Close the rear of a servo motor to IP65. It comes off in our own shop only, when the resolver is set.

The housing ends in a flat face, 58 mm square with its corners rounded to 72 mm diameter. In it is a 54 mm bore, 5 mm deep, with a lead-in chamfer. Four M3 threads, 7 mm deep, lie on the diagonals at 31.5 mm from the axis. Wires loop inside the bore and reach 0.2 mm behind the face, so leave them as much depth as you can over the middle 48 mm. Behind the face there is 17 mm of room, screw heads included. The outside is nickel-plated like the housing and wiped daily with mild cleaner. No load but handling; 400 a year.

Sealing on a spigot inside the bore keeps the four screws outside the seal, so they need none of their own. The spigot is 53.94 mm, 4.5 mm long, with a groove 2.1 mm wide whose floor lies 1.15 mm from the bore. A 1.5 mm O-ring is squeezed there by 23%, and that does not depend on how tight the screws are.

The plate is 2.5 mm thick and follows the housing's outline, with a 0.5 mm chamfer round the rear edge. Inside, a 49 mm hollow runs through the spigot and 0.7 mm into the plate. It clears the wires by 0.5 mm and leaves 1.8 mm of floor and 1.35 mm of wall behind the O-ring groove, enough for a piece that carries only handling. It is not all the depth there could be: behind the 1.65 mm screw heads, 12.85 mm of the room stays free. The brief asks for that depth, so the part as drawn falls short. Its middle must rise to the full 17 mm, as a cap 52.6 mm across with 1.8 mm of wall and floor. The hollow then runs 15.2 mm behind the face instead of 0.7 mm, and the cap passes the 5.7 mm screw heads with 2.35 mm to spare, so the plate under them and the screws stay as they are.

At 400 a year I turn it from aluminium 6061-T6 bar, mill the outline and the four 3.4 mm holes, and nickel-plate it.

CAD program (CadQuery, mm):

```python
"""Rear cover."""

import cadquery as cq

EDGE = 0.3
LEAD = 0.5
M3_CLEAR = 3.4
GLAND_W = 2.1
GLAND_DEPTH = 1.15
FLATS = 58
REAR_D = 72
MOUTH_D = 54
COVER_T, COVER_WALL, COVER_SPIGOT_L, COVER_HOLLOW_D, COVER_PLAY, COVER_GLAND_Z = 2.5, 1.8, 4.5, 49, 0.06, -3.2
COVER_SCREW_R = 31.5


def turned(outline):
    points = [(d / 2, z) for d, z in outline]
    return cq.Workplane("XZ").polyline(points).close().revolve(360, (0, 0, 0), (0, 1, 0))


def band(inner, outer, z, width):
    """A plain ring or groove."""
    return turned([(inner, z), (outer, z), (outer, z + width), (inner, z + width)])


COVER_SPIGOT_D = MOUTH_D - COVER_PLAY
COVER_SPIGOT = [(COVER_SPIGOT_D - 2 * EDGE, -COVER_SPIGOT_L), (COVER_SPIGOT_D, LEAD - COVER_SPIGOT_L), (COVER_SPIGOT_D, 0)]
COVER_HOLLOW = [(COVER_HOLLOW_D + 2 * EDGE, -COVER_SPIGOT_L), (COVER_HOLLOW_D, EDGE - COVER_SPIGOT_L), (COVER_HOLLOW_D, COVER_T - COVER_WALL), (0, COVER_T - COVER_WALL)]


cover = (
    cq.Workplane("XY")
    .circle(REAR_D / 2)
    .extrude(COVER_T)
    .intersect(cq.Workplane("XY").rect(FLATS, FLATS).extrude(COVER_T))
    .faces(">Z")
    .edges()
    .chamfer(LEAD)
    .union(turned([(0, -COVER_SPIGOT_L), *COVER_SPIGOT, (0, 0)]))
    .cut(turned([(0, -COVER_SPIGOT_L), *COVER_HOLLOW]))
    .cut(band(MOUTH_D - 2 * GLAND_DEPTH, MOUTH_D, COVER_GLAND_Z, GLAND_W))
    .faces(">Z")
    .workplane(origin=(0, 0, 0))
    .polarArray(COVER_SCREW_R, 45, 360, 4)
    .hole(M3_CLEAR)
)

result = cover
```
